Background: the legs of a drone stand in pairs, 137 mm apart and parallel. Cross members keep each pair in line. Every member joins two slit collars, one on each leg, and has to help close them.

From the middle of the gap between the legs:
- Collar bodies begin at ±56 mm.
- From each collar two ears, side by side, reach inward to ±46 mm. Together they are 11.9 mm wide and 11 mm high.
- An M3 button screw, with a 5.7 mm head, crosses both ears at ±50.5 mm, at mid-height. It must pull the ears together, and fix the member too.

A drifting touchdown pushes one leg toward the other with 130 N. The drone is hosed down, so no water may collect. Output: 120,000 pieces a year.

The ears want to be enclosed on both sides, which a channel does as it comes from the mill. Stock of 15 x 15 x 1.5 mm in 6063-T6 is 12 mm wide inside and takes the 11.9 mm ears with 0.1 mm of play. It is sawn, drilled, tumbled and anodised.

At 111 mm long, it stops 0.5 mm short of each collar. It is open downward, so water runs out.

The two flanges are drilled differently. One has a 6 mm hole, through which the screw's head passes to bear on the ear itself. The other has a 3.4 mm hole, with the nut outside. Tightening thus squeezes the ears together against that flange, and the channel's stiffness doesn't hold them apart.

The push of 130 N bears on a 3 mm screw in a 1.5 mm wall: 29 MPa. The web also has two 4.2 mm holes, 32 mm apart.

The model, in build123d:

```python
"""Rung. Stock channel, open downward: y = 0 midway between the legs, z = 0 on top of the web, x outward from the drone."""

from build123d import *

CLEAR = {3: 3.4, 4: 4.5, 5: 5.5, 6: 6.6}  # ISO 273 medium
DOWN = (Align.CENTER, Align.CENTER, Align.MAX)
LEG_Y = 68.5
RUNG = 15
RUNG_WALL = 1.5
RUNG_LEN = 111
RUNG_HOLES_Y = (-16, 16)
RUNG_HOLE_D = 4.2
EAR_SCREW = 18
RUNG_HEAD_HOLE = 6


def rod(start, way, d, length):
    return Solid.make_cylinder(d / 2, length, Plane(start, z_dir=way))


def rung_holes():
    """The screws' heads pass through the outer flange, so that they draw the collars' ears together."""
    ends = [(Vector(side * RUNG / 2, y, -RUNG / 2), Vector(-side, 0, 0), d) for y in (LEG_Y - EAR_SCREW, EAR_SCREW - LEG_Y) for side, d in ((1, RUNG_HEAD_HOLE), (-1, CLEAR[3]))]
    return ends + [(Vector(0, y, 0), Vector(0, 0, -1), RUNG_HOLE_D) for y in RUNG_HOLES_Y]


with BuildPart() as rung:
    Box(RUNG, RUNG_LEN, RUNG, align=DOWN)
    with Locations((0, 0, -RUNG_WALL)):
        Box(RUNG - 2 * RUNG_WALL, RUNG_LEN, RUNG, align=DOWN, mode=Mode.SUBTRACT)
    add([rod(at, way, d, RUNG_WALL) for at, way, d in rung_holes()], mode=Mode.SUBTRACT)

result = rung.part
```
